Under a refrigerator on castors, a cross member joins the two side walls at the front, and another at the rear: 6,000 a year. x from the cabinet's middle, y from the member's own middle, z from the floor.

- It sits on the side walls' bottom flanges at z = 121.5. The walls' outer faces are at x = ±343.
- The walls' end flanges touch it at y = -60, with M6 bolts from outside at x = ±324, z = 150. No spanner reaches behind.
- Castors below, centred on x = ±275, have standard 100 x 85 mm plates with M8 holes 80 x 60 mm apart.
- A machine tray of about 20 kg slides over it on runners at z = 160. It is fixed by 4.2 mm tapping screws at x = ±200, z = 150, through y = -60.
- The loaded cabinet weighs 2.5 kN. On an uneven floor two castors carry it all, and each wheel may trail 25 mm inwards.
- Wet floors.

Each castor stands inboard of the wall that loads it, so this member bends. The worst case is 1.25 kN × 92 mm = 115 N m.

A channel folded from 2 mm galvanised DX51D, with its flanges upwards, has a section modulus of about 1,650 mm³. That leaves about 70 MPa at the flange tips. The flanges end at z = 160, so their edges serve as the rails that the tray slides on.

The web is 120 mm wide. It covers the castor plates and leaves room for nuts inside the flanges. It has 9 mm holes for the M8 bolts.

One flange has 8.7 mm holes for M6 clinch nuts, since nobody can hold a nut there, and 3.2 mm pilots for the tray's screws. Front and rear members are the same piece, turned round. Laser and brake make it without tooling of its own.

The part in OpenSCAD (millimetres):

```openscad
// Channel.

$fn = 96;

HALF = 343;
BASE = 120;
TRAY_T = 1.5;
CHANNEL_T = 2;
PILOT = 3.2;
CLINCH_HOLE = 8.7;
HINGE_X = 324;
CASTOR_X = 275;
CHANNEL_W = 120;
CHANNEL_TOP = 160;
BASE_SCREW_Z = 150;
CASTOR_HOLE = 9;
CASTOR_HOLES = [for (x = [-40, 40], y = [-30, 30]) [x, y]];  // standard 100 x 85 plate for M8
TRAY_SCREWS = [for (x = [-200, 200]) [x, BASE_SCREW_Z]];
CORNER_BOLTS = [for (x = [HINGE_X, -HINGE_X]) [x, BASE_SCREW_Z]];

y = CHANNEL_W / 2;
web = BASE + TRAY_T;
eps = 0.01;

// Section with round bottom corners, set in from the outside of the channel
module trough(inset, top) {
    bend = 2 * CHANNEL_T;
    hull() {
        for (side = [-1, 1])
            translate([side * (y - bend), web + bend])
                circle(r = bend - inset);
        translate([-y + inset, web + bend])
            square([2 * (y - inset), top - web - bend]);
    }
}

// Bent sheet, with an inside radius of one thickness
module channel() {
    rotate([90, 0, 90])
        linear_extrude(height = 2 * (HALF - 4), center = true)
            difference() {
                trough(0, CHANNEL_TOP);
                trough(CHANNEL_T, CHANNEL_TOP + eps);
            }
}

module flange_holes(points, d) {
    for (p = points)
        translate([p[0], -y - eps, p[1]])
            rotate([-90, 0, 0])
                cylinder(d = d, h = CHANNEL_T + 2 * eps);
}

difference() {
    channel();

    // Castor holes in the web
    for (x = [CASTOR_X, -CASTOR_X], p = CASTOR_HOLES)
        translate([x + p[0], p[1], web - eps])
            cylinder(d = CASTOR_HOLE, h = CHANNEL_T + 2 * eps);

    // Screw and bolt holes in the front flange
    flange_holes(TRAY_SCREWS, PILOT);
    flange_holes(CORNER_BOLTS, CLINCH_HOLE);
}
```
